Customers bolt their fixtures to this turning table of a small rotary stage. The origin is on its axis, at the spindle's top face.
- Spindle: top face 30 mm across; an 18 mm H7 recess 2.3 mm deep; four M3 threads on a 25 mm circle at 0, 90, 180 and 270 degrees, 7.5 mm deep.
- Fixtures: M4 threads, eight on a 38 mm circle from 0 degrees and four on a 64 mm circle from 45 degrees. The face must be free of screw heads.
- A hole of at least 10 mm through the axis.
- The fixed base lies 0.5 mm below the origin. Its mounting screws, reached from above, come within 40 mm of the axis.
- The face may lie up to 14 mm above the origin and must be true to the seat within 0.02 mm.
- Load: 10 kg centred, 3 N m peak.
- 300 a year.

The outer M4 circle sets the diameter. Its 4.8 mm countersinks reach out to 68.8 mm, so 71 mm leaves a flat rim of 0.8 mm inside the broken edge and stays well inside the mounting screws.

A thickness of 7 mm gives the M4 threads their full depth. It also sinks the four M3 heads: counterbores 3.5 mm deep hold heads 3 mm high and leave 3.5 mm beneath them. An M3×10 screw then enters the spindle by 6.5 mm.

A spigot of 17.99 × 2 mm centres the table. It is shorter than its recess, so the table rests on the spindle's flat face. The bore is 13 mm.

The table is turned from 6061-T6, then drilled, tapped and anodised. The M4 holes go right through, so a fixture screw that enters by more than 7.5 mm would touch the base.

The model, in OpenSCAD:

```openscad
// Table.

$fn = 96;

CLEAR_3 = 3.4;  // M3 clearance hole
BREAK = 0.3;  // broken edges
SLIP = 0.01;  // least play of a register, taken off the spigot
TABLE_D = 71;
TABLE_T = 7;
BORE_D = 13;
TABLE_SCREW_CIRCLE = 25;
TABLE_CBORE = 6.2;
TABLE_CBORE_DEPTH = 3.5;
TABLE_HOLES = [[38, 8, 0], [64, 4, 45]];  // M4: circle, count, first angle
TABLE_HOLE_D = 4;
TABLE_SINK = 4.8;
TABLE_SPIGOT_D = 18;
TABLE_SPIGOT_H = 2;

spigot = TABLE_SPIGOT_D - SLIP;
eps = 0.01;

module polar(radius, count, first = 0) {
    for (i = [0 : count - 1])
        rotate([0, 0, first + i * 360 / count])
            translate([radius, 0, 0])
                children();
}

// Disc, spigot and bore, with their broken edges
module body() {
    rotate_extrude($fn = 192)
        polygon([
            [BORE_D / 2, -TABLE_SPIGOT_H],
            [spigot / 2 - BREAK, -TABLE_SPIGOT_H],
            [spigot / 2, -TABLE_SPIGOT_H + BREAK],
            [spigot / 2, 0],
            [TABLE_D / 2 - BREAK, 0],
            [TABLE_D / 2, BREAK],
            [TABLE_D / 2, TABLE_T - BREAK],
            [TABLE_D / 2 - BREAK, TABLE_T],
            [BORE_D / 2 + BREAK, TABLE_T],
            [BORE_D / 2, TABLE_T - BREAK]
        ]);
}

module counterbore_hole() {
    translate([0, 0, -eps])
        cylinder(d = CLEAR_3, h = TABLE_T + 2 * eps);
    translate([0, 0, TABLE_T - TABLE_CBORE_DEPTH])
        cylinder(d = TABLE_CBORE, h = TABLE_CBORE_DEPTH + eps);
}

// 90 degree countersink
module countersink_hole() {
    sink = (TABLE_SINK - TABLE_HOLE_D) / 2;
    translate([0, 0, -eps])
        cylinder(d = TABLE_HOLE_D, h = TABLE_T + 2 * eps);
    translate([0, 0, TABLE_T - sink])
        cylinder(r1 = TABLE_HOLE_D / 2, r2 = TABLE_SINK / 2 + eps, h = sink + eps);
}

difference() {
    body();
    polar(TABLE_SCREW_CIRCLE / 2, 4)
        counterbore_hole();
    for (holes = TABLE_HOLES)
        polar(holes[0] / 2, holes[1], holes[2])
            countersink_hole();  // M4
}
```
